This part hangs a toy robot's two swinging legs in its pelvis. Datum: the middle of the hip axis; x sideways, y back, z up, in mm.

- Leg pins: 4 in diameter on the x axis, from x = ±19 in to ±2.4. A 7 mm clip goes on each from above, at x = ±4.5.
- Link shaft: 4 in diameter at y = 12, with a 5 mm barrel, 12.8 long, in the middle. Link hubs run beyond x = ±8.2.
- Rocker: a 5.1 hole on a vertical axis at y = 12, from z = 7.9 to 12.5.
- Pelvis: notches 8.6 high at x = ±14.8 to ±18.5, round in front and open behind to y = 16.3 for the link hubs; a rib with the same notch at x = ±10.4 to ±11.4, up to z = -2.6; a socket 10 wide and 3 high behind, with its floor at y = 21.3.
- A loose nut at z = 10, with its front face at y = 20, must not drop inward.
- Loads: 20 N sideways at a foot, 104 below; 90 N down on one leg, at x = 32; 131 N forward or back on one pin.
- 200,000 a year.

Steel pins swing here without much grease, so I mould the part in acetal and let its plain holes be the bearings, 0.1 mm over the pins.

A tube of 8.4 mm lies in the round front of the pelvis notches and carries both leg pins. The sideways push gives 20 x 104 = 2,080 N mm. If the tube took it without help from the pin, that would be 2,080 / 55 = 38 MPa, which acetal bears.

The clips need access, so a window cuts the tube in the middle. A frame 9 mm high carries the load round it, at about 23 MPa.

The shaft's barrel is pressed in from one side to a step, which centres it. A 5 mm post above it, with a shoulder, carries the rocker. A tongue in the rear socket stops the carrier from pitching, and takes a push back to the socket's floor, as the notches are open behind the tube. A push on one pin also turns the carrier, until the tube's other end bears on the front of its notch at x = 18.5 on that side. With 131 N at x = 19, the tongue's edge at x = 5 then takes 131 x 37.5 / 23.5 = 209 N, which is 14 MPa on half of its 10 x 3 mm end. From the tongue a finger rises to z = 12 and ends 0.8 mm short of the nut.

The mould parts through the frame, and a slide from each side cores the bores.

The model, in CadQuery:

```python
"""Hip carrier. A frame between the torso's halves, about the middle of the hip axis. Its tongue lies in the torso's back and keeps it from pitching."""

import math
import cadquery as cq

DRAFT = 1.0
KNURL_FIT = 0.03
PIVOT_PLAY = 0.1
LEAD_IN = 0.3
LINK_Y = 12
HIP_PIN_D = 4
LINK_HUB_D = 8
CARRIER_TUBE_D, CARRIER_END, CARRIER_HUB, CARRIER_T = 8.4, 19, 8, 9
CARRIER_WINDOW, CARRIER_TONGUE = (5, -4.2, 7), (10, 3, 21.2)  # for the clips: half width, front, back; and width, thickness, end
CARRIER_RIB, NUT_STOP = 2.4, (17, 19.2, 12)  # the finger in front of the loose nut: front, back, top
LINK_SHAFT, LINK_BARREL = (4, 60), (5, 12.8)  # the barrel is knurled, and is pressed up to a step in the carrier
LEVER_L = 10.5
ROCKER_POST = 5
ROCKER_HUB = (-2.6, 2)
END_FLOAT = 0.1


def tan(degrees):
    return math.tan(math.radians(degrees))


def bore(y, d, mouth, end):
    """A hole along x from its mouth, where it has a lead-in, to end."""
    r, inside = d / 2, mouth + math.copysign(LEAD_IN, end - mouth)
    profile = [(mouth, 0), (mouth, r + LEAD_IN), (inside, r), (end, r), (end, 0)]
    return cq.Workplane("XY", origin=(0, y, 0)).polyline(profile).close().revolve(360, (0, 0, 0), (1, 0, 0))


(half, front, back), (tongue_w, tongue_t, tongue_end), (finger, nut, top) = CARRIER_WINDOW, CARRIER_TONGUE, NUT_STOP
shoulder, post_top = (LEVER_L + end for end in (ROCKER_HUB[0] - END_FLOAT, ROCKER_HUB[1]))
barrel_d, barrel_l = LINK_BARREL

# the frame and the hip tube, with the window for the clips
frame = cq.Sketch().rect(2 * (CARRIER_HUB - 0.4), LINK_Y - front + 2).vertices("<Y").fillet(1)
part = (
    cq.Workplane("XY", origin=(0, (front - 2 + LINK_Y) / 2, 0))
    .placeSketch(frame)
    .extrude(CARRIER_T / 2, both=True, taper=DRAFT)
)
part = part.union(cq.Workplane("YZ").circle(CARRIER_TUBE_D / 2).extrude(CARRIER_END, both=True))
widening = 2 * tan(0.6) * CARRIER_TUBE_D
window = (
    cq.Workplane("XY", origin=(0, (front + back) / 2, 0))
    .rect(2 * half, back - front)
    .workplane(offset=CARRIER_TUBE_D)
    .rect(2 * half + widening, back - front + widening)
    .loft(ruled=True)
)
part = part.cut(window).cut(window.mirror("XY"))

# the link shaft's hub and the tongue
part = part.union(cq.Workplane("YZ", origin=(0, LINK_Y, 0)).circle(LINK_HUB_D / 2).extrude(CARRIER_HUB, both=True))
part = part.union(
    cq.Workplane("XY", origin=(0, (LINK_Y + tongue_end) / 2, 0))
    .rect(tongue_w, tongue_end - LINK_Y)
    .extrude(tongue_t / 2, both=True)
)

# the rocker's post, and the ribs behind it
post_r, foot_r = ROCKER_POST / 2, ROCKER_POST / 2 + 0.8
part = part.union(
    cq.Workplane("XZ", origin=(0, LINK_Y, 0))
    .polyline([
        (0, 0),
        (foot_r + tan(DRAFT) * shoulder, 0),
        (foot_r, shoulder),
        (post_r, shoulder),
        (post_r, post_top - LEAD_IN),
        (post_r - LEAD_IN, post_top),
        (0, post_top),
    ])
    .close()
    .revolve(360, (0, 0, 0), (0, 1, 0))
)
for start, end in ((LINK_Y, shoulder - 0.4), (finger, top)):
    part = part.union(
        cq.Workplane("XY", origin=(0, (start + nut) / 2, 0))
        .rect(CARRIER_RIB, nut - start)
        .extrude(end, taper=0.6)
    )

# the screw hole in the post
hole_l = post_top - LINK_HUB_D / 2
part = part.cut(
    cq.Workplane("XZ", origin=(0, LINK_Y, LINK_HUB_D / 2))
    .polyline([(0, 0), (1.1, 0), (1.1 + tan(DRAFT) * hole_l, hole_l), (0, hole_l)])
    .close()
    .revolve(360, (0, 0, 0), (0, 1, 0))
)

# the hip pins' bearings; and from one side the seat of the link shaft's barrel, from the other the hole in the step that stops it
for side in (1, -1):
    part = part.cut(bore(0, HIP_PIN_D + PIVOT_PLAY, side * CARRIER_END, side * (half - 1)))
part = part.cut(bore(LINK_Y, barrel_d - KNURL_FIT, CARRIER_HUB, -barrel_l / 2))
part = part.cut(bore(LINK_Y, LINK_SHAFT[0] + PIVOT_PLAY, -CARRIER_HUB, -barrel_l / 2))

result = part
```
